Between two shafts in a robot's wrist, 164 mm apart, we need a wheel that carries the drive across. Both shafts have 33-tooth gears, module 2, 20° pressure angle, and your wheel's axis is midway between them. Distances are from the wrist's middle plane: both gears' faces run from 96 to 108. Your wheel turns on one 15 x 32 x 9 ball bearing, from 96 to 105, on a fixed pin whose 20 mm shoulder ends at 96. A washer 18 mm across and a screw head lie on the bearing's outer side. There is room for a radius of 58 mm from 96 to 110, and of 36 mm from 90 to 96. The peak torque on each small gear is 23 N m, reversing. It runs in grease, and hardened flanks can't be ground here. Each arm has two, so 3,000 a year.

With 82 mm to each shaft the wheel gets 49 teeth and is 102 mm over the tips, inside the 58 mm radius. Each mesh pushes with 23/0.033 = 700 N. The two pushes point the same way, so the bearing carries 1,400 N, and one deep-groove bearing almost under the middle of the teeth is enough.

The bearing is pressed into a ground 31.99 mm seat. On the outer side a lip with a 27 mm hole stops its outer ring and leaves room for the washer. On the inner side there is no width left within the toothed rim, so a 42 mm boss reaches back to 92 mm and has the groove for a bore circlip.

The wheel is turned and hobbed from 16MnCr5, then case hardened. Eight 17.5 mm holes take 0.18 kg out of the web and leave more than 5 mm of rim under the teeth.

The model, in build123d:

```python
"""Idler."""

import math
from collections import namedtuple
from functools import cache
from build123d import *

LEAD_IN = 0.5
RAMP, RAMP_ANGLE = 1.2, 30
SEAT_GRIP = 0.01  # M7, off a seat whose outer ring is pressed in; shoulders, circlips or a seal locate every ring
BACKLASH = 0.05  # of the module, off each wheel's teeth
PRESSURE_ANGLE = 20
CLEAR = {3: 3.4, 4: 4.5, 5: 5.5, 6: 6.6, 8: 9, 10: 11, 12: 13.5, 16: 17.5, 20: 22}
COUNTERBORE = {5: 10, 6: 11, 8: 14, 10: 17.5, 12: 20, 16: 26, 20: 40}
BORE_CLIP = (33.7, 1.2, 27)  # DIN 472 for a 32 bore: groove, thickness, inside
SPLINE_MODULE, SPLINE_ANGLE, SPLINE_PLAY = 1, 25, 0.02  # play: off the hub's teeth


def polar(r, angle):
    return r * math.cos(math.radians(angle)), r * math.sin(math.radians(angle))


def ring(pcd, count, start=0):
    return [polar(pcd / 2, start + 360 * k / count) for k in range(count)]


def corners(w, h, u=0, v=0):
    return [(u + i * w / 2, v + j * h / 2) for i, j in ((-1, -1), (1, -1), (1, 1), (-1, 1))]


def facing(way, x=0, y=0, z=0):
    """The plane through a point that looks along +X ... -Z."""
    normal = tuple(int(way[0] + "1") * (way[1] == axis) for axis in "XYZ")
    return Plane((x, y, z), x_dir=(0, 1, 0) if way[1] == "X" else (1, 0, 0), z_dir=normal)


Holes = namedtuple("Holes", "kind plane spots steps through ramp", defaults=[None])


def drilled(plane, spots, m, depth, sink=0):
    return Holes("drill", plane, spots, [(COUNTERBORE.get(m), sink)] * bool(sink) + [(CLEAR[m], depth)], True)


Turned = namedtuple("Turned", "start outside inside", defaults=[()])
Teeth = namedtuple("Teeth", "module count z0 z1")
Gear = namedtuple("Gear", "blank teeth keyway holes spline", defaults=[None, (), None])


def spline_teeth(spline):
    return Teeth(SPLINE_MODULE, spline.d // SPLINE_MODULE - 2, spline.z0, spline.z1)


SPUR_MODULE = 2
SPUR_LARGE = 49
SPUR_TIP = SPUR_MODULE * (SPUR_LARGE + 2)
CHEEK_Z = (96, 108)
IDLER = Gear(Turned(92, [(42, CHEEK_Z[0]), (SPUR_TIP, CHEEK_Z[1])], [(32 - SEAT_GRIP, 94.7), (BORE_CLIP[0], CHEEK_Z[0]), (32 - SEAT_GRIP, 105), (27, CHEEK_Z[1])]),
             [Teeth(SPUR_MODULE, SPUR_LARGE, *CHEEK_Z)], holes=[drilled(facing("+Z", z=CHEEK_Z[1]), ring(65, 8), 16, CHEEK_Z[1] - CHEEK_Z[0])])


def polygon(points, r=0):
    """A face through (x, y) or (x, y, corner radius), looking along +z."""
    face = Face(Wire.make_polygon([p[:2] for p in points]))
    for p in points:
        if radius := p[2] if len(p) > 2 else r:
            face = face.fillet_2d(radius, [face.vertices().sort_by_distance((*p[:2], 0))[0]])
    return face if face.normal_at().Z > 0 else -face


def spun(points, plane=Plane.XY):
    """The solid that an outline of (radius, z[, corner radius]) sweeps round the plane's z."""
    return plane.location * Solid.revolve(Plane.XZ.location * polygon(points), 360, Axis.Z)


def slab(face, plane, z0, z1, mode=Mode.ADD, taper=0):
    """Extrudes a flat outline, laid on the plane, from z0 to z1."""
    extrude(plane.offset(z0).location * face, amount=z1 - z0, dir=plane.z_dir, taper=taper, mode=mode)


def disc(d, u=0, v=0):
    return Pos(u, v) * Face(Wire.make_circle(d / 2))


def oblong(w, h, r=0, u=0, v=0):
    return polygon(corners(w, h, u, v), r)


def flank(start, steps, inside=False):
    """The (radius, z) line of a row of steps, with a lead-in on each edge that stands out; circlip grooves and screw holes stay sharp."""
    way, points, z0 = -1 if inside else 1, [], start
    for k, (d, z1) in enumerate(steps):
        r, cuts = d / 2, []
        for other in (k - 1, k + 1):
            drop = way * (r - steps[other][0] / 2) if 0 <= other < len(steps) else math.inf
            beyond = steps[:k] if other < k else steps[k + 1:]
            cuts.append(LEAD_IN if drop > 1.2 and all(way * (e - d) < 0 for e, _ in beyond) and not (inside and d <= COUNTERBORE[8]) else 0)
        points += [(r - way * cuts[0], z0)] * bool(cuts[0]) + [(r, z0 + cuts[0]), (r, z1 - cuts[1])] + [(r - way * cuts[1], z1)] * bool(cuts[1])
        z0 = z1
    return points


def turned(blank):
    end = blank.outside[-1][1]
    bore = flank(blank.start, blank.inside, True) if blank.inside else [(0, blank.start), (0, end)]
    return spun(flank(blank.start, blank.outside) + bore[::-1])


def hole_outline(holes):
    """(radius, z) of one hole: seats have a lead-in at the mouth, blind holes end in the drill's point."""
    points, top = [(0, 0)], 0
    for k, (d, depth) in enumerate(holes.steps):
        lead = drop = LEAD_IN * (holes.kind in ("bore", "ream") and not top)
        if k == holes.ramp:
            lead, drop = RAMP, RAMP / math.tan(math.radians(RAMP_ANGLE))
        points += [(d / 2 + lead, -top)] * bool(lead) + [(d / 2, -top - drop), (d / 2, -depth)]
        top = depth
    return points + [(0, -top - (0 if holes.through else 0.3 * holes.steps[-1][0]))]


def cut_holes(patterns):
    for holes in patterns:
        tool = spun(hole_outline(holes))
        add([holes.plane.location * Pos(u, v) * tool for u, v in holes.spots], mode=Mode.SUBTRACT)


def tooth_half_angle(module, count, r, pressure_angle=PRESSURE_ANGLE):
    """Half the angle, in degrees, that an involute tooth spans at radius r."""
    alpha = math.radians(pressure_angle)
    roll = math.acos(min(1, module * count / 2 * math.cos(alpha) / r))
    return math.degrees((math.pi / 2 - BACKLASH) / count + math.tan(alpha) - alpha - math.tan(roll) + roll)


@cache
def gear_face(module, count, pressure_angle=PRESSURE_ANGLE):
    """An involute spur wheel, with a tooth on +x."""
    pitch_r = module * count / 2
    root, tip = pitch_r - 1.25 * module, pitch_r + module
    foot = max(root, pitch_r * math.cos(math.radians(pressure_angle)))
    radii, edges = (foot, (foot + tip) / 2, tip), []
    for k in range(count):
        at = lambda r, side, k=k: polar(r, 360 * k / count + side * tooth_half_angle(module, count, r, pressure_angle))
        for side in (-1, 1):
            edges.append(Edge.make_three_point_arc(*(at(r, side) for r in radii)))
            edges += [Edge.make_line(at(root, side), at(foot, side))] if foot > root else []
        edges.append(Edge.make_three_point_arc(at(tip, -1), at(tip, 0), at(tip, 1)))
        edges.append(Edge.make_line(at(root, 1), at(root, -1, k + 1)))
    face = Face(Wire(edges))
    return face if face.normal_at().Z > 0 else -face


def cut_teeth(teeth, pressure_angle=PRESSURE_ANGLE):
    gaps = disc(teeth.module * (teeth.count + 4)) - gear_face(teeth.module, teeth.count, pressure_angle)
    slab(gaps, Plane.XY, teeth.z0, teeth.z1, Mode.SUBTRACT)


def hub_outline(spline):
    """The corners of a splined bore, with a gap on +x."""
    module, count, *_ = spline_teeth(spline)
    radii = [module * (count / 2 + height) for height in (-0.55, -0.15, 0.3, 0.75, 1.25)]
    half = lambda r: tooth_half_angle(module, count, r, SPLINE_ANGLE) + math.degrees((BACKLASH * module + SPLINE_PLAY) / 2 / r)
    return [polar(r, 360 * k / count + side * half(r)) for k in range(count) for side in (-1, 1) for r in radii[::-side]]


def cut_hub_spline(spline):
    slab(polygon(hub_outline(spline)), Plane.XY, spline.z0, spline.z1, Mode.SUBTRACT)


def keyway_depth(keyway):
    """From the axis to the keyway's floor."""
    return keyway.bore / 2 + keyway.key.h - keyway.key.sunk + 0.3


def cut_keyway(keyway):
    depth = keyway_depth(keyway)
    slab(oblong(depth, keyway.key.w, 0, depth / 2), Plane.XY, keyway.z0, keyway.z1, Mode.SUBTRACT)


gear = IDLER

with BuildPart() as part:
    add(turned(gear.blank))
    for teeth in gear.teeth:
        cut_teeth(teeth)
    if gear.spline:
        cut_hub_spline(gear.spline)
    if gear.keyway:
        cut_keyway(gear.keyway)
    cut_holes(gear.holes)

result = part.part
```
